The bottom of a lifting arm's turning head has to tie a bearing hub, a cylinder mount and a brake together. Datum: the hub's axis, x toward the brake.

Welded to it are:
- the hub, 165 mm outside;
- two upright lugs, outer faces 96 mm apart, from x = -305 to -78;
- four bars at x = +/-100, 30 mm wide, outer faces at y = +/-110;
- a valve hanger on the end face at x = -315.

The brake's centre is at x = 258. A 40 mm plunger passes there, and four 13.8 mm sleeves on a 72 mm square must slide through without rattling while they take 1.6 kN of drag. A 96 mm square cylinder sits above. The lugs are pulled up with 15 kN at x = -275. 150 a year.

One flat plate can hold all of these in the right relation, so I cut it by laser from 12 mm S355: 625 mm long and 220 mm wide at the hub.

Toward the brake it narrows to a 104 mm tongue, which carries the 96 mm cylinder with a 4 mm margin. Toward the back it tapers to 120 mm, leaving 12 mm outside each lug for a weld. The lugs, standing on edge, take the 15 kN; the plate ties their feet to the hub.

The hub's hole has 0.4 mm of play for fitting up. The plunger gets 42 mm. The four sleeve holes are reamed to 14 mm after welding, because 0.2 mm of play would not survive the heat. Drag presses each with 400 N, or 2.4 MPa.

CAD program (OpenSCAD, mm):

```openscad
// Head deck.

$fn = 180;

THIN_T = 8;
PLATE_T = 12;
WELD_GAP = 0.4;  // a welded hub's play in its plate
ARM_W = 80;
HUB_D = 165;
DISC_D = 560;
PAD_D = 40;
PAD_IN = 22;
GUIDE_D = 14;
BRAKE_PITCH = 72;
TONGUE_W = 104;
TAIL_W = ARM_W + 2 * THIN_T;
HEAD_W = 220;
HEAD_HALF = 120;
LUG_X = -275;
LUG_R = 30;
DECK_BACK = LUG_X - LUG_R - 10;
CORNER_R = 10;
SIDES = [1, -1];
eps = 0.1;

function grid(dx, dy, x = 0) =
    [for (a = SIDES, b = SIDES) [x + a * dx / 2, b * dy / 2]];

// A whole outline from its half above the x axis.
function mirrored(half) =
    concat(half, [for (i = [len(half) - 1 : -1 : 0]) [half[i][0], -half[i][1]]]);

// Rounds inner and outer corners alike.
module outline(points, radius) {
    offset(r = -radius)
        offset(r = 2 * radius)
            offset(delta = -radius)
                polygon(points);
}

// A flat piece on z = 0 with through holes [x, y, diameter].
module plate(thickness, holes = []) {
    difference() {
        linear_extrude(thickness) children();
        for (h = holes)
            translate([h[0], h[1], -eps])
                cylinder(d = h[2], h = thickness + 2 * eps);
    }
}

// For the plunger and the four guide sleeves.
function brake_holes(d, x = 0) =
    concat([[x, 0, PAD_D + 2]],
           [for (p = grid(BRAKE_PITCH, BRAKE_PITCH, x)) [p[0], p[1], d]]);

back = [[DECK_BACK, TAIL_W / 2 + 12], [-HEAD_HALF, HEAD_W / 2], [HEAD_HALF, HEAD_W / 2]];

brake_r = DISC_D / 2 - PAD_IN;
tongue = [[brake_r - BRAKE_PITCH / 2, TONGUE_W / 2], [brake_r + TONGUE_W / 2, TONGUE_W / 2]];

plate(PLATE_T, concat([[0, 0, HUB_D + WELD_GAP]], brake_holes(GUIDE_D, brake_r)))
    outline(mirrored(concat(back, tongue)), CORNER_R);
```
